- Stands at the tail of a robot and holds two insulated contact troughs, one above the other, against the pins of a charging dock.
- Datum: top of the base plate on the centreline, in the plane of the troughs' backs; y outward.
- Troughs: M4 screws from outside at x = ±73, z = 38 and 78. Contact screws and cables stick out behind them at x = ±42.
- Base plate: M4 threads at x = ±73, y = 12. Near the base plate the cover's inside is at y = 28 on the centreline and curves back to 21 at x = ±82.
- A castor swivels on an axis at y = −43. It sweeps a circle of 98, up to z = 28, so it passes through the plane.
- Load: four pins push inward with 10 N each, two at z = 43 and two at z = 83. They are sprung and follow 2 mm.
- 600 a year, no press tools.

The castor and the cables need the middle, so the part is a gate: two legs and a crossbar, cut from 3 mm aluminium and bent once at the foot. The opening is 128 wide and 94 high and runs through the foot, which leaves two separate feet.

The legs are 18 wide and 108 high, with the trough screws on their middle lines. The pins bend them at the foot with 20 × 43 + 20 × 83 = 2,520 N mm. Shared by two legs of 27 mm³ each, that is 47 N/mm², about a quarter of yield. The top gives by roughly 1.5 mm, which the sprung pins follow.

The feet point outward, where their screws lie, and end about 3 mm short of the cover at their outer corners. The trough screws come from outside and nobody can hold a nut behind, so the 5.4 mm holes take self-clinching M4 nuts.

CAD program (CadQuery, mm):

```python
"""Charging portal.

x points outward from the legs' inner face, which lies 3 mm inward of the brief's datum; y runs across, and z = 0 is the top of the base plate.
SLOT_HEIGHTS, PLATE_UNDER, PLATE_TOP and PORTAL_TOP are heights above the floor.
"""

import cadquery as cq

SLOT_HEIGHTS = (65, 105)
CLEAR = {3: 3.4, 4: 4.5, 5: 5.5, 6: 6.6}
CLINCH = {4: (5.4, 7.9, 2), 6: (8.75, 11.1, 4.1)}  # hole, body, height
PLATE_UNDER = 16
PLATE_T = 6
PLATE_TOP = PLATE_UNDER + PLATE_T
PORTAL_T = 3
PORTAL_W = 164
PORTAL_LEG = 18
PORTAL_TOP = 130
PORTAL_BAR = 14
PORTAL_FOOT = 22
PORTAL_SCREW = 15
HOLDER_DROP = 5
HOLDER_SCREWS = PORTAL_W - PORTAL_LEG
SIDES = (1, -1)


def angle_bracket(t, width, foot, height):
    """An L with its heel at the origin, its foot along +x and its leg along +z."""
    return (
        cq.Workplane("XZ")
        .moveTo(foot, 0)
        .lineTo(2 * t, 0)
        .tangentArcPoint((0, 2 * t), relative=False)
        .lineTo(0, height)
        .lineTo(t, height)
        .lineTo(t, 2 * t)
        .tangentArcPoint((2 * t, t), relative=False)
        .lineTo(foot, t)
        .close()
        .extrude(width / 2, both=True)
    )


height = PORTAL_TOP - PLATE_TOP
window = (
    cq.Workplane("YZ")
    .rect(PORTAL_W - 2 * PORTAL_LEG, 2 * (height - PORTAL_BAR))
    .extrude(PORTAL_FOOT)
    .edges("|X")
    .fillet(6)
)
holder_holes = (
    cq.Workplane("YZ")
    .pushPoints([(side * HOLDER_SCREWS / 2, z - HOLDER_DROP - PLATE_TOP) for side in SIDES for z in SLOT_HEIGHTS])
    .circle(CLINCH[4][0] / 2)
    .extrude(PORTAL_T)
)
foot_holes = (
    cq.Workplane("XY")
    .pushPoints([(PORTAL_SCREW, side * HOLDER_SCREWS / 2) for side in SIDES])
    .circle(CLEAR[4] / 2)
    .extrude(PORTAL_T)
)

result = (
    angle_bracket(PORTAL_T, PORTAL_W, PORTAL_FOOT, height)
    .edges("|X and >Z")
    .fillet(6)
    .cut(window)
    .edges("|Z and >X")
    .fillet(3)
    .cut(holder_holes)
    .cut(foot_holes)
)
```
